Design the end flange of a vacuum pipe fitting. It seals against an O-ring, takes the clamps, and holds a thin stainless tube that enters from behind. Measure everything from the sealing face.

- Body: 95 mm across, 12 mm thick.
- Centring ring: needs a recess 70.0 to 70.2 mm across and 4.5 mm deep in the finished fitting.
- Claw clamps: hook into the back between 80 and 90 mm diameter, 2 mm deep.
- Retaining wire: 3 mm thick, half sunk in the rim, 6 mm from the face.
- Tube: 63.5 mm outside, 60.3 mm bore, straight only for its last 5.7 mm, with its curve starting at the flange's back.

At 1.5 bar the tube pulls with about 430 N. The joint must be helium-tight, with no gas pocket or step on the vacuum side. Expect baking at 150 °C, wet washing and salty fingerprints. We need 4,000 a year, and our lathes cannot groove a flat face.

The tube's short straight end sets the layout. A socket 5.7 mm deep takes all of it, and with the 4.5 mm recess that leaves a lip 1.8 mm long. The lip stops the tube and is close to its wall thickness, so the two melt together in a weld made from inside. The 63.8 mm socket stays open behind, so its gap holds no gas on the vacuum side. The lip's bore matches the tube at 60.3 mm.

I choose 316L for its resistance to salt pitting and its sound welds. A ring cut from plate is turned from the back, then from the front, so the finished sealing face never lies in jaws. The claw groove is milled, since the lathe cannot cut it.

The recess is 70.1 mm, which allows 0.1 mm for weld shrinkage. Its mouth has a 0.3 mm chamfer to lead the centring ring in. The wire groove has a 1.5 mm radius with rounded edges.

The part in CadQuery (millimetres):

```python
"""Flange. The sealing face lies on z = 0 and looks up."""

import cadquery as cq

TUBE_D = 63.5
WALL = 1.6
BORE_D = TUBE_D - 2 * WALL
FLANGE_D = 95
FLANGE_T = 12
RIM_CHAMFER = 0.5
RECESS_D = 70.1  # takes an ISO63 centering ring: 70, and 0.1 for the weld's shrinkage
RECESS_DEPTH = 4.5
RECESS_CHAMFER = 0.3
RECESS_FILLET = 0.4
BORE_CHAMFER = 0.2
WIRE_D = 3  # the rim groove takes the retaining wire of an ISO-F63 bolt ring
WIRE_AT = FLANGE_T / 2
WIRE_FILLET = 0.2
CLAW_ID, CLAW_OD, CLAW_DEPTH = 80, 90, 2  # groove in the back for ISO-K claw clamps
CLAW_CHAMFER = 0.2
LIP = 1.8  # stops the tube and melts into the weld
SOCKET_D, SOCKET_CHAMFER = 63.8, 0.5  # takes the tube's end and stays open to the air behind
SEAT = RECESS_DEPTH + LIP  # from the sealing face to the tube's end
SOCKET_DEPTH = FLANGE_T - SEAT


def ring_edge(part, d, z):
    """The circular edge of diameter d at height z."""
    circles = part.edges("%CIRCLE").vals()
    return min(circles, key=lambda edge: abs(edge.radius() - d / 2) + abs(edge.arcCenter().z - z))


back = cq.Workplane("XY", origin=(0, 0, -FLANGE_T))
socket = back.circle(SOCKET_D / 2).extrude(SOCKET_DEPTH)  # tube socket
claw_groove = back.circle(CLAW_OD / 2).circle(CLAW_ID / 2).extrude(CLAW_DEPTH)
rim_groove = (
    cq.Workplane("XZ")
    .moveTo(FLANGE_D / 2, -WIRE_AT)
    .circle(WIRE_D / 2)
    .revolve(360, (0, 0, 0), (0, 1, 0))
)

flange = (
    back.circle(FLANGE_D / 2)
    .extrude(FLANGE_T)
    .faces(">Z")
    .workplane()
    .cboreHole(BORE_D, RECESS_D, RECESS_DEPTH)
    .cut(socket)
    .cut(claw_groove)
    .cut(rim_groove)
)
flange = flange.newObject([ring_edge(flange, FLANGE_D, z) for z in (0, -FLANGE_T)]).chamfer(RIM_CHAMFER)
flange = flange.newObject([ring_edge(flange, d, -FLANGE_T) for d in (CLAW_ID, CLAW_OD)]).chamfer(CLAW_CHAMFER)
flange = flange.newObject([ring_edge(flange, SOCKET_D, -FLANGE_T)]).chamfer(SOCKET_CHAMFER)
flange = flange.newObject([ring_edge(flange, RECESS_D, 0)]).chamfer(RECESS_CHAMFER)
flange = flange.newObject([ring_edge(flange, BORE_D, -RECESS_DEPTH)]).chamfer(BORE_CHAMFER)
flange = flange.newObject([ring_edge(flange, RECESS_D, -RECESS_DEPTH)]).fillet(RECESS_FILLET)
flange = flange.newObject(
    [ring_edge(flange, FLANGE_D, side * WIRE_D / 2 - WIRE_AT) for side in (1, -1)]
).fillet(WIRE_FILLET)

result = flange
```
